Rear half of a robot's rolling forearm. Distances are from its rear face.
- Rear: gear wheel with a 118 mm spigot 11 long, 12 M8 screws and three 8 mm pins (0°, 120°, 210° from left over top) on a 135 mm circle.
- Taper roller bearings, bores 150 at 0–38 and 160 at 343–381; the front one thrusts forward.
- Lip seal on 200 mm at 385–400.
- Front, at 828: extension with a 160 mm spigot 6 long, 12 M12 on 203 mm, one 8 mm pin at that circle's top.
- Cables pass along the middle; a 43 mm conduit leaves sideways. Covers on both sides have M5 screws at 486 (middle) and 655 (18 either side).
- Cable post inside right at 736, M8; conduit saddle outside left at 763, two M6 at ±40°.
- Calibration gauge of the rolling axis: one 8 mm pin enters from the top at 432, on a face 93 from the axis; its other pin enters the housing.
- Peak: 12 kN m bending, 2,800 N m twist.
- 1,500 yearly.

Cables need the middle, so this is a stiff tube with collars for the bearings. I cast it in ductile iron round a core. The bearing seats and the seal land are then ground, and the ends milled.

Ahead of the seal the tube is 176 mm outside with a 10 mm wall. An opening 146 × 70 mm on each side lets the conduit out with a gentle bend. The worst case is with these openings turned to top and bottom. About 8.7 million mm⁴ remain there, and 12 kN m gives some 112 MPa.

Between the bearings the outside drops to 142 mm, so the front bearing's seat stands proud, and the bore stays at 116 mm for the cables. A shoulder ahead of the front bearing takes the thrust.

The front flange is 228 mm across and 32 mm thick, with its screws put in from behind. Flange and collars are far thicker than the tube, so each needs its own feeding when the piece is cast lying.

The model, in CadQuery:

```python
"""Forearm shaft. x runs forward along its axis, with the rear face at x = -178; y is left and z is up."""

import math
import cadquery as cq

PRESS = 0.03
LEAD_IN = 0.8
SKIN = 2  # what a spot face takes off a cast face
PITCH = {3: 0.5, 4: 0.7, 5: 0.8, 6: 1, 8: 1.25, 10: 1.5, 12: 1.75, 16: 2, 20: 1.5, 24: 3, 36: 2, 48: 2}
CLEARANCE = {3: 3.4, 4: 4.5, 5: 5.5, 6: 6.6, 8: 9, 10: 11, 12: 13.5, 16: 17.5}
REAR_BEARING, FRONT_BEARING = (150, 210, 38), (160, 220, 38)
FOREARM_SEAL = (200, 230, 15)
CASE_FLOOR = -178
COLLAR_X = 222
BEARING_X = 165
TUBE_R = 88
TUBE_WALL = 10
JOINT_X = 650
JOINT_R = 114
JOINT_BOLTS = (203, 12, 12)  # circle, count, size
WHEEL_BOLTS = (135, 12, 8)
JOINT_FLANGE = 32
FOREARM_SPIGOT = 160
WHEEL_PILOT = 118
WHEEL_PILOT_DEPTH = 12
WINDOW_X, TUBE_POST_X = 394, 558


def polar(radius, angle, about=(0, 0)):
    return about[0] + radius * math.cos(math.radians(angle)), about[1] + radius * math.sin(math.radians(angle))


def turned(section):
    """A piece turned about the x axis from points (x, radius)."""
    return cq.Workplane("XY").polyline(section).close().revolve(360, (0, 0, 0), (1, 0, 0))


def bored(x, d, depth):
    """A seat with its lead-in; a negative depth runs toward the rear."""
    r, lead = d / 2, math.copysign(LEAD_IN, depth)
    return turned([(x, 0), (x, r + LEAD_IN), (x + lead, r), (x + depth, r), (x + depth, 0)])


SHAFT_SHOULDER, SHAFT_BORE = BEARING_X + FRONT_BEARING[2], 110
SHAFT_SEATS = ((REAR_BEARING[0] + PRESS, CASE_FLOOR, CASE_FLOOR + 42), (FRONT_BEARING[0] + PRESS, BEARING_X - 3, SHAFT_SHOULDER), (FOREARM_SEAL[0], SHAFT_SHOULDER + 4, COLLAR_X + 4))
COVER_SCREWS = [(WINDOW_X - 86, 0), (WINDOW_X + 83, -18), (WINDOW_X + 83, 18)]
TUBE_POST_SEAT = (TUBE_POST_X, -TUBE_R - 2, 0)
STAND_OFF_X = 585
SHAFT_ZERO = (COLLAR_X + 32, 0, TUBE_R + 5)


def forearm_shaft_casting():
    rear, front, land = [[(x0, d / 2), (x1, d / 2)] for d, x0, x1 in SHAFT_SEATS]
    bore, back = TUBE_R - TUBE_WALL, JOINT_X - JOINT_FLANGE - SKIN
    points = [
        (CASE_FLOOR, SHAFT_BORE / 2), *rear, (-128, 71), (140, 71), *front,
        (SHAFT_SHOULDER, FOREARM_SEAL[0] / 2 - 2), *land,
        (COLLAR_X + 10, TUBE_R), (back, TUBE_R), (back, JOINT_R), (JOINT_X, JOINT_R),
        (JOINT_X, bore), (260, bore), (170, 58), (-120, 58), (-135, SHAFT_BORE / 2),
    ]
    section = cq.Sketch().polygon([*points, points[0]])
    for x, r, radius in ((back, TUBE_R, 3), (back, JOINT_R, 4), (260, bore, 30), (170, 58, 30)):
        corner = cq.selectors.NearestToPointSelector((x, r, 0))
        section = section.reset().vertices(corner).fillet(radius)
    shaft = cq.Workplane("XY").placeSketch(section.reset()).revolve(360, (0, 0, 0), (1, 0, 0))

    # the window narrows toward the rear
    nose = (WINDOW_X - 52, 0)
    low_rear, low_front = (WINDOW_X - 20, -3), (WINDOW_X + 40, -3)
    high_front, high_rear = (WINDOW_X + 40, 3), (WINDOW_X - 20, 3)
    lean = math.degrees(math.atan2(3, 32) + math.acos((22 - 32) / math.hypot(32, 3)))
    window = (
        cq.Workplane("XZ")
        .moveTo(*polar(22, lean, nose))
        .threePointArc(polar(22, 180, nose), polar(22, -lean, nose))
        .lineTo(*polar(32, -lean, low_rear))
        .threePointArc(polar(32, -(lean + 90) / 2, low_rear), polar(32, -90, low_rear))
        .lineTo(*polar(32, -90, low_front))
        .threePointArc(polar(32, -45, low_front), polar(32, 0, low_front))
        .lineTo(*polar(32, 0, high_front))
        .threePointArc(polar(32, 45, high_front), polar(32, 90, high_front))
        .lineTo(*polar(32, 90, high_rear))
        .threePointArc(polar(32, (lean + 90) / 2, high_rear), polar(32, lean, high_rear))
        .close()
        .extrude(100, both=True)
    )

    post_pad = cq.Workplane("XZ", origin=TUBE_POST_SEAT).circle(36 / 2).extrude(-20)
    zero_pad = cq.Workplane("XY", origin=SHAFT_ZERO).circle(22 / 2).extrude(-10)
    bead = (
        cq.Workplane("XZ", origin=TUBE_POST_SEAT)
        .workplane(offset=-10).center(-2, 0).slot2D(48, 34).extrude(14)
        .faces("<Y").edges().fillet(2)
    )
    recess = cq.Workplane("XZ", origin=TUBE_POST_SEAT).center(-2, 0).slot2D(36, 22).extrude(4)
    return shaft.cut(window).union(post_pad).union(zero_pad).union(bead).cut(recess)


piece = forearm_shaft_casting()

# wheel pilot and extension pilot
piece = piece.cut(bored(CASE_FLOOR, WHEEL_PILOT, WHEEL_PILOT_DEPTH))
piece = piece.cut(bored(JOINT_X, FOREARM_SPIGOT, -7))

# wheel screws, with the drill's point
wheel_circle, wheel_count, size = WHEEL_BOLTS
drill = round(size - PITCH[size] + 0.01, 1)
depth = 18 + 3 * PITCH[size]
wheel_screw = turned([
    (0, 0), (0, size / 2), (18, size / 2), (18, drill / 2), (depth, drill / 2), (depth + 0.3 * drill, 0),
]).translate((CASE_FLOOR, wheel_circle / 2, 0))
for k in range(wheel_count):
    piece = piece.cut(wheel_screw.rotate((0, 0, 0), (1, 0, 0), (180 + 360 * k) / wheel_count))

# screw seat: the back of the flange, from this diameter outward
screw_seat = (
    cq.Workplane("YZ", origin=(JOINT_X - JOINT_FLANGE - SKIN, 0, 0))
    .circle(2 * TUBE_R + 7).circle((2 * TUBE_R + 7) / 2).extrude(SKIN)
)
piece = piece.cut(screw_seat)

# flange screws
joint_circle, joint_count, joint_size = JOINT_BOLTS
flange_screws = (
    cq.Workplane("YZ", origin=(JOINT_X - JOINT_FLANGE, 0, 0))
    .polarArray(joint_circle / 2, 180 / joint_count, 360, joint_count)
    .circle(CLEARANCE[joint_size] / 2).extrude(JOINT_FLANGE + 1)
)
piece = piece.cut(flange_screws)

# calibration seat
piece = piece.cut(cq.Workplane("XY", origin=SHAFT_ZERO).circle(8 / 2).extrude(-9))

# dowels
joint_dowel = cq.Workplane("YZ", origin=(JOINT_X, 0, joint_circle / 2)).circle(8 / 2).extrude(-14)
shaft_dowels = (
    cq.Workplane("YZ", origin=(CASE_FLOOR, 0, 0))
    .pushPoints([polar(wheel_circle / 2, angle) for angle in (0, 120, 210)])
    .circle(8 / 2).extrude(14)
)
piece = piece.cut(joint_dowel).cut(shaft_dowels)

# cover screws, through the wall on both sides
piece = piece.cut(cq.Workplane("XZ").pushPoints(COVER_SCREWS).circle(5 / 2).extrude(100, both=True))

# cable post
piece = piece.cut(cq.Workplane("XZ", origin=TUBE_POST_SEAT).circle(CLEARANCE[8] / 2).extrude(-21))

# stand-off screws
stand_off_screw = cq.Workplane("XZ", origin=(STAND_OFF_X, 0, 0)).circle(6 / 2).extrude(-(TUBE_R + 5))
for angle in (-40, 40):
    piece = piece.cut(stand_off_screw.rotate((0, 0, 0), (1, 0, 0), angle))

result = piece
```
